Each pair of drone legs needs a tie that also carries the cage with battery and load. x is measured from the rail's middle.

At both ends it lies in a half-round trough for 16 mm diameter, from x 127 outward; the closed ends of the two troughs are 314 mm apart at the closest. A horizontal M3 screw crosses each trough at x 140. Two clamped saddles, also for 16 mm, sit at x ±80 and must be able to slide on over the ends.

In a 3 g landing each saddle presses down with 118 N, and the legs, as they spread, pull on the ends with about 210 N. The cage should not sag visibly. Wet grass, −20 to 50 °C. 3,000 a year.

With its outside fixed at 16 mm and nothing but saddles on it, the rail can be plain tube, sawn and cross-drilled in a jig. I take 6061-T6 with a 1.5 mm wall, anodised against wet grass.

Between the end screws the greatest moment is 118 N × 60 mm = 7.1 N m. The section modulus is 227 mm³, so the stress is 31 MPa, and the middle sags about half a millimetre. The 210 N pull presses the two 1.5 mm walls against the M3 screw with 23 MPa.

The rail is 312 mm long. That leaves 1 mm at each end before the trough closes, so the screws set its position and not the saw cut. The holes are 3.4 mm at x ±140. They run horizontally, through the neutral axis for the vertical load. Nothing stands out from the surface, so the saddles slide on freely.

CAD program (CadQuery, mm):

```python
"""Cross rail."""

import cadquery as cq

CLEAR_M3 = 3.4
RAIL_D = 16
RAIL_WALL = 1.5
RAIL_L = 312
RAIL_SCREW_X = 140


rail = (
    cq.Workplane("YZ")
    .circle(RAIL_D / 2)
    .circle(RAIL_D / 2 - RAIL_WALL)
    .extrude(RAIL_L / 2, both=True)
)
screws = (
    cq.Workplane("XZ")
    .pushPoints([(-RAIL_SCREW_X, 0), (RAIL_SCREW_X, 0)])
    .circle(CLEAR_M3 / 2)
    .extrude(20, both=True)
)

result = rail.cut(screws)
```
